This pinion drives the turning base of a heavy robot: it sits on a servo motor's Ø35 keyed shaft and meshes with a spur gear of module 3 and 110 teeth, 198 mm away. Measured from the motor's face, the shaft's shoulder is at 22 mm, its end, with an M12 thread, at 79 mm, and the other gear's teeth lie between 50 and 80 mm; round the pinion the housing leaves a radius of 43 mm. The motor gives 51 N m steadily and 130 N m at peak, reversing at up to 3000 rpm in grease, the shop can't grind tooth flanks, and 150 are needed yearly.

Centre distance and module fix 22 teeth: 198 − 165 = 33 mm of pitch radius. At Ø72 over the tips it clears the housing by 7 mm.

Peak torque puts 130/0.033 = 3.9 kN on the teeth, reversing. They are 30 mm wide to match the other gear. With a form factor of 0.33, bending is about 3900/(30 × 3 × 0.33) = 130 MPa, which case-hardened 16MnCr5 bears well. Flanks stay as hobbed, with a little backlash cut in to absorb the distortion of hardening. Only the bore is ground afterwards.

The teeth sit at the shaft's far end, so a Ø56 hub reaches back to the shoulder and gives the key its full length. Between the keyway's corners and the teeth's roots nearly 8 mm of metal remain.

The pinion stands 1 mm past the shaft's end, so a washer and end screw pull it hard against the shoulder.

The model, in FreeCAD:

```python
"""J1 pinion."""

import math
import FreeCAD as App
import Part
from FreeCAD import Vector

AXIS = Vector(0, 0, 1)


def polar(radius, angle):
    return Vector(radius * math.cos(math.radians(angle)), radius * math.sin(math.radians(angle)), 0)


# Arm motor
shaft, shoulder, reach = 35, 22, 79
key = (10, 8, 50, 5, 3.3)  # DIN 6885 A: width, height, length, depth in the shaft, depth in the hub

BACKLASH = 0.12

# a spur gear, 20 degrees
module, teeth, width, hub_r = 3, 22, 30, 28
edge = 0.5
pitch_r = module * teeth / 2
r, back, tip = shaft / 2, -shoulder, -reach - 1


def turned(profile):
    """A profile (radius, z) turned about the z axis, its seam in the middle of a tooth gap."""
    points = [Vector(x, 0, z) for x, z in profile]
    face = Part.Face(Part.makePolygon(points + points[:1]))
    return face.rotated(Vector(), AXIS, 180 / teeth).revolve(Vector(), AXIS, 360)


def tooth_gap():
    """The involute gap beside the tooth that points along x."""
    pressure = math.radians(20)
    base, root, beyond = pitch_r * math.cos(pressure), pitch_r - 1.25 * module, pitch_r + 1.2 * module
    middle = (base + pitch_r + module) / 2 - 0.2 * module

    def flank(r, way):
        roll = math.acos(base / max(r, base))
        half = math.pi / (2 * teeth) + BACKLASH / (2 * pitch_r) + math.tan(roll) - roll - math.tan(pressure) + pressure
        return polar(r, 180 / teeth + way * math.degrees(half))

    return Part.Face(Part.Wire([
        Part.makeLine(flank(root, 1), flank(base, 1)),
        Part.Arc(flank(base, 1), flank(middle, 1), flank(beyond, 1)).toShape(),
        Part.makeLine(flank(beyond, 1), flank(beyond, -1)),
        Part.Arc(flank(beyond, -1), flank(middle, -1), flank(base, -1)).toShape(),
        Part.makeLine(flank(base, -1), flank(root, -1)),
        Part.makeLine(flank(root, -1), flank(root, 1)),
    ]))


# the blank, with its square outer edges broken
tip_r = pitch_r + module
blank = turned([
    (r, tip + edge), (r + edge, tip),
    (tip_r - edge, tip), (tip_r, tip + edge),
    (tip_r, tip + width - edge), (tip_r - edge, tip + width),
    (hub_r, tip + width),
    (hub_r, back - edge), (hub_r - edge, back),
    (r + edge, back), (r, back - edge),
])

keyway = Part.makeBox(r + key[4], key[0], reach + 2, Vector(0, -key[0] / 2, -reach - 2))

gap = tooth_gap().translated(Vector(0, 0, tip)).extrude(Vector(0, 0, width))
gaps = [gap.rotated(Vector(), AXIS, 360 * k / teeth) for k in range(teeth)]

result = blank.cut(keyway).cut(gaps)
Part.show(result)
```
